Inside each belt of a tracked robot, sprung road wheels press the belt onto the glass. This part links one wheel to the chassis and to the spring. Datum: its pivot; x toward the wheel, y up.

- Pivot: a 10 mm shoulder screw, 16 mm long, with a flanged bush of 12 mm outside diameter and a 1 mm flange against the side plate.
- Wheel axle: 10 mm, pressed in at (48, −9.3).
- Spring: pushes along +x with 100 N at y 32, its end at x −7, centred on an M5 screw head. It rises to about 220 N when both wheels of a side are up.
- Swing: 6 degrees up, 1.5 down.
- Wheel load: up to 150 N, 44 mm outboard of this part's middle.
- Room: 18 mm between side plate and wheel; inside the belt, 38 mm below the pivot and 44 mm above it, where the fender's flange hangs down along the side plate; beyond x 23 only 28 mm above it, as the flange reaches lower there behind a carry handle's bracket.
- Wet grit. 800 a year, half of them facing the other way.

The shape is a bell crank: one leg to the axle, one up to the spring. With levers of 32 and 48 mm, 100 N of spring becomes 67 N at the wheel.

The overhung wheel sets the thickness. Its 150 N at 44 mm tilts the axle in its hole with 6.6 N m; over 14.8 mm of press length that is about 18 MPa at the hole's ends, easy for 6061. The same thickness plus the bush's flange leaves 0.2 mm of play on the 16 mm shoulder.

Milling from plate gives the outline and both H7 holes in one set-up, which keeps pivot and axle parallel. Corners have 8 mm radii where there is room, for a stout cutter. The M5 thread for the spring's seat lies at mid-thickness, so the same arm turned over serves the opposite wheel. Bare 6061 stands the wet.

The model, in build123d:

```python
"""Swing arm."""

from build123d import *

AXLE_Z = 53
BELT_TOOTH = 2.5
PULLEY_D = 93.6
ROAD_X = 75
ROAD_D = 60
ROAD_Z = AXLE_Z - PULLEY_D / 2 + BELT_TOOTH + ROAD_D / 2
ROAD_AXLE_D = 10
SWING_X = 27
SWING_Z = 48
SWING_T = 14.8
BUSH_D = 12
SPRING_Z = 80
SPRING_L = 40
X, Y, Z = Vector(1, 0, 0), Vector(0, 1, 0), Vector(0, 0, 1)
BASE = (Align.CENTER, Align.CENTER, Align.MIN)


def at(x, y, z, axis=Z, x_dir=None):
    """A place whose +z points along axis."""
    return Plane((x, y, z), x_dir or (Y if abs(axis.X) > 0.9 else X), axis).location


def outline(corners):
    """A face through corners (x, y); a third number rounds the corner, a negative one chamfers it."""
    with BuildSketch() as sketch:
        Polygon(*[c[:2] for c in corners], align=None)
        for x, y, size in (c for c in corners if len(c) > 2):
            corner = sketch.vertices().sort_by_distance((x, y, 0))[0]
            if size > 0:
                fillet(corner, size)
            else:
                chamfer(corner, -size)
    return sketch.sketch


def holes(points, along, d, depth):
    with Locations(*[at(*p, along) for p in points]):
        Cylinder(d / 2, depth, align=BASE, mode=Mode.SUBTRACT)


def swing_outline():
    """The bell crank about its pivot: road wheel toward +x, spring toward +y."""
    x, y, seat, top = ROAD_X - SWING_X, ROAD_Z - SWING_Z, SPRING_L / 2 - SWING_X, SPRING_Z - SWING_Z + 8
    return [(-11, -11, 8), (x + 10, y - 11, 8), (x + 10, y + 9, 8), (9, 11, 8), (9, top, 2), (seat, top, 1), (seat, 16, 8), (-11, 8, 8)]


seat = SPRING_L / 2 - SWING_X
with BuildPart() as part:
    extrude(outline(swing_outline()), SWING_T)
    holes([(0, 0, 0)], Z, BUSH_D, SWING_T)
    holes([(ROAD_X - SWING_X, ROAD_Z - SWING_Z, 0)], Z, ROAD_AXLE_D, SWING_T)
    holes([(seat, SPRING_Z - SWING_Z, SWING_T / 2)], X, 5, 9 - seat)

result = part.part
```
